A radio's antenna sits inside a vehicle's steel cabinet, and steel blocks its signal. The cabinet door has an opening for it, which this part closes from outside.
- Opening: 120 x 56 mm, its centre the datum, in 1.5 mm sheet.
- Fixing points in the door: four 3.4 mm holes at ±72 across, ±39 up.
- An adhesive antenna, 90 x 22 mm, sticks to the part's back, inside the opening.
- A screen's frame begins 72 mm above the datum. To the sides there are 190 mm.
- It must let 2.4 GHz through, hide what is behind and stand a thumb's push of 100 N.
- Indoors, 10 to 40 °C.
- 150 a year.

The material has to pass radio waves and look finished without paint. Coloured cast acrylic does both, and a laser cuts its outline and holes in one go, so 150 a year need no tool. Blue sheet hides the antenna.

It is 3 mm thick. A thumb in the middle of the opening bends it across the 56 mm side: 100 x 0.056 / 4 = 1.4 N m on a strip as wide, about 17 MPa, where acrylic breaks near 65.

The outline is 268 x 96 with 5 mm corners, and covers the opening on all sides. The four holes have 7 mm of material to the edge, since acrylic cracks from holes that are close to it. They are 3.4 mm for M3, which leaves room for growth: over 144 mm and 30 degrees, acrylic gains about 0.25 mm on the steel.

The part in CadQuery (millimetres):

```python
"""Plaque."""

import cadquery as cq

PLAQUE = (268, 96, 3)
PLAQUE_SCREWS = [(y, z) for y in (-72, 72) for z in (-39, 39)]
CLEAR = {3: 3.4, 4: 4.5, 5: 5.5, 6: 6.6, 8: 9, 10: 11}  # ISO 273 medium

plaque = (
    cq.Workplane("XY")
    .box(*PLAQUE, centered=(True, True, False))
    .edges("|Z")
    .fillet(5)
    .faces(">Z")
    .workplane(origin=(0, 0, PLAQUE[2]))
    .pushPoints(PLAQUE_SCREWS)
    .hole(CLEAR[3])
)

result = plaque
```
